In a tracked robot's suspension, a coil spring on an M10 guide bolt pushes two cranks apart. At one crank the bolt must be held firmly, yet be free to rock 3° one way and 13° the other as the crank swings. The crank's eye has plain bushes of 16 mm bore and is 32 mm wide over their ends. The bolt's axis crosses the eye's axis 10 mm outside the outer bush. Along the bolt, the spring seat's 16 mm hub bears 10 mm from that crossing, and a jam nut sits the same distance away on the other side. A hard landing pushes with 1.6 kN along the bolt. Grit and water get everywhere. The yearly need is 360.

It takes a pin to rock in the eye and a head to grip the bolt, and I turn both from one bar of 304. The running surface cannot be painted, so it has to resist rust by itself; only the head is powder-coated.

The journal is 15.95 mm, which gives 0.05 mm of play in the bushes. A groove for a standard 16 mm circlip holds it in the eye with 0.3 mm of end play. The head is 26 mm across and 20 mm long, with two flats 20 mm apart where the spring seat and the jam nut bear squarely.

An M10 thread runs across the head through the full 20 mm, so the bolt is screwed in and locked by the nut. At the neck, 1.6 kN × 10 mm bends the 16 mm journal with about 40 MPa, well below the yield of 304.

The model, in FreeCAD:

```python
"""Fixed swivel. The guide bolt is screwed through it, and a nut locks it."""

import FreeCAD as App
import Part
from FreeCAD import Vector

SIDES = (1, -1)  # left, right
RUN = 0.05
TRACK_X = 281
BUSH_L = 16
EYE_D = 26
SWIVEL_HEAD = 20
GUIDE_D = 10
JOURNAL_D = 16


def half_section(*corners):
    """A turned piece's outline from (diameter, z) corners; a third number chamfers the corner."""
    spots, points = [Vector(c[0] / 2, 0, c[1]) for c in corners], []
    for k, corner in enumerate(corners):
        if len(corner) > 2:
            for p in (spots[k - 1], spots[(k + 1) % len(spots)]):
                points.append(spots[k] + (p - spots[k]).normalize() * corner[2])
        else:
            points.append(spots[k])
    return Part.Face(Part.makePolygon(points + [points[0]]))


def turn(*corners):
    return half_section(*corners).revolve(Vector(0, 0, 0), Vector(0, 0, 1), 360)


def flats(shape, across, z0, z1):
    """Two flats, facing x, on a round piece."""
    for side in SIDES:
        x0 = min(side * across / 2, side * across)
        shape = shape.cut(Part.makeBox(across / 2, 2 * across, z1 - z0, Vector(x0, -across, z0)))
    return shape


PIVOT_OUT = TRACK_X + BUSH_L + 0.1
GUIDE_X = PIVOT_OUT + SWIVEL_HEAD / 2
CLIP_X = TRACK_X - BUSH_L - 0.2  # the face of a swivel's circlip
hole = GUIDE_D

neck, groove = -SWIVEL_HEAD / 2, CLIP_X - GUIDE_X
part = turn((0, groove - 3.5), (JOURNAL_D - RUN, groove - 3.5, 0.8), (JOURNAL_D - RUN, groove - 1.1), (15.2, groove - 1.1), (15.2, groove), (JOURNAL_D - RUN, groove),
            (JOURNAL_D - RUN, neck), (EYE_D, neck), (EYE_D, -neck, 1), (0, -neck))
part = flats(part, SWIVEL_HEAD, neck, -neck)
part = part.cut(Part.makeCylinder(hole / 2, EYE_D, Vector(-EYE_D / 2, 0, 0), Vector(1, 0, 0)))

result = part
Part.show(result)
```
